A robot's lift stands in a U-shaped cover of 1.5 mm aluminium sheet, open at the top and at the back, and this part closes both; the yearly need is 200, and the finished hood must lift off as one. Measured from the tool shaft's axis and down from the cover's top edge, the cover is 137 mm wide inside with a round front of 68.5 mm radius, its back edges are 155 mm behind the axis, less a notch 3.5 mm deep and 10 mm high at the top of each, and a fixed panel's roof lies 296 mm down. The frame behind the back has M4 threads 51 mm to each side, 76 and 266 mm down, the lifting screw ends 4.7 mm down, and the gripper's lines enter over the shaft through a grommet with a 1.5 mm groove for a 20 mm hole.

Top and back are one sheet with one bend, so there is no seam along the rear top edge, and the part squares the open U when it is welded in. It is laser-cut from 1.5 mm aluminium, the same as the cover, which suits the weld, and the two are painted together afterwards.

The sheet is 136.8 mm wide, 0.1 mm a side less than the cover's inside: it drops in, and the gap is small enough to weld and dress flush. Only at the cover's two notches is it wider: an opening 2 mm wide and 8.5 mm high stays inside the bend, and has to be filled with weld before the corner is dressed. The front follows the cover's round.

At 1.5 mm the top leaves 3.2 mm over the lifting screw's end. The back is 295.2 mm high and stops 0.8 mm above the panel's roof, so it doesn't touch the panel. Four 4.5 mm holes match the frame, and the 20 mm hole over the shaft takes the grommet.

The model, in build123d:

```python
"""Tower cap. Top and back of the tower in one bent piece.
The tool shaft's axis is x = y = 0, the back lies toward +x, and the cover's top edge is at z = 596."""

import math
from collections import namedtuple
from build123d import *

SHEET = 1.5
OUTER_HALF = 70
FRAME_HALF = 57
UPRIGHT_T = 12
TOWER_REAR = 155
TOWER_TOP = 596
SHOULDER_TOP = 300
SHOULDER_REAR = 302
SEAM = 0.1
COVER_GAP = 0.8
TOOL_WAY_D = 20
BACK_SCREW_Z = (330, 520)
UPRIGHT_Y = FRAME_HALF - UPRIGHT_T / 2
INSIDE_HALF = OUTER_HALF - SHEET
STANDING, HANGING = (Align.CENTER, Align.CENTER, Align.MIN), (Align.CENTER, Align.CENTER, Align.MAX)
PITCH = {3: 0.5, 4: 0.7, 5: 0.8, 6: 1, 8: 1.25, 12: 1.75, 16: 1.5}
CORE = {3: 2.5, 4: 3.3, 5: 4.2, 6: 5, 8: 6.8, 12: 10.2, 16: 14.5}
CLEAR = {3: 3.4, 4: 4.5, 5: 5.5, 6: 6.6, 8: 9}
COUNTERBORE = {4: 8, 5: 10, 6: 11, 8: 14.5, 16: 24}
Holes = namedtuple("Holes", "kind size places depth sink", defaults=[0])


def facing(point, way):
    return Location(Plane(point, z_dir=way))


def tap_depth(holes):
    return holes.depth + 2 * PITCH[holes.size]


def core_depth(holes):
    return holes.depth + 4 * PITCH[holes.size]


def drill(*tables):
    """Cuts these holes in the part that is being built."""
    for holes in tables:
        kind, size, places, depth, sink = holes
        steps = {
            "tap": lambda: [(size, tap_depth(holes)), (CORE[size], core_depth(holes))],
            "tap through": lambda: [(size, depth)],
            "clear": lambda: [(CLEAR[size], depth)] + [(COUNTERBORE[size], sink)] * bool(sink),
            "sunk": lambda: [(CLEAR[size], depth)],
            "spot face": lambda: [(COUNTERBORE[size], depth)],
            "plain": lambda: [(size, depth)],
            "blind": lambda: [(size, depth)],
            "dowel": lambda: [(size, depth + 1), (size - 0.2, depth + 2)],
            "dowel through": lambda: [(size, depth)],
            "reamed": lambda: [(size, depth + 1)],
        }[kind]()
        with Locations(*places):
            for d, length in steps:
                Cylinder(d / 2, length, align=HANGING, mode=Mode.SUBTRACT)
            if kind == "blind":
                with Locations((0, 0, -depth)):
                    Cone(0, size / 2, 0.3 * size, align=HANGING, mode=Mode.SUBTRACT)
            if kind == "sunk":
                Cone(size / 2, 1.12 * size, 0.62 * size, align=HANGING, mode=Mode.SUBTRACT)


def bore(d, z0, z1, x=0, y=0):
    with Locations((x, y, min(z0, z1))):
        Cylinder(d / 2, abs(z1 - z0), align=STANDING, mode=Mode.SUBTRACT)


def angle_section(u, v, t):
    """A bend of one thickness' radius, its outside corner at the origin and its legs along u and v (signed lengths)."""
    a, b = math.copysign(t, u), math.copysign(t, v)
    with BuildSketch() as sketch:
        Polygon((0, 0), (u, 0), (u, b), (a, b), (a, v), (0, v), align=None)
        fillet(sketch.vertices().sort_by_distance((0, 0))[0], 2 * t)
        fillet(sketch.vertices().sort_by_distance((a, b))[0], t)
    return sketch.sketch.faces()[0] if sketch.sketch.faces()[0].normal_at().Z > 0 else -sketch.sketch.faces()[0]


def tower_plan(half, rear):
    with BuildSketch() as sketch:
        Circle(half)
        Rectangle(rear, 2 * half, align=(Align.MIN, Align.CENTER))
    return sketch.sketch


CAP_HALF, CAP_FOOT_Z = INSIDE_HALF - SEAM, SHOULDER_TOP + COVER_GAP
TOWER_CAP_HOLES = [Holes("clear", 4, [facing((TOWER_REAR, way * UPRIGHT_Y, z), (1, 0, 0)) for way in (-1, 1) for z in BACK_SCREW_Z], SHEET)]

with BuildPart() as part:
    extrude(Pos(TOWER_REAR, 0, TOWER_TOP) * (Plane.XZ * angle_section(-TOWER_REAR - OUTER_HALF, CAP_FOOT_Z - TOWER_TOP, SHEET)), OUTER_HALF, both=True)
    extrude(tower_plan(CAP_HALF, SHOULDER_REAR), 2 * TOWER_TOP, mode=Mode.INTERSECT)
    bore(TOOL_WAY_D, TOWER_TOP, TOWER_TOP - SHEET)
    drill(*TOWER_CAP_HOLES)

result = part.part
```
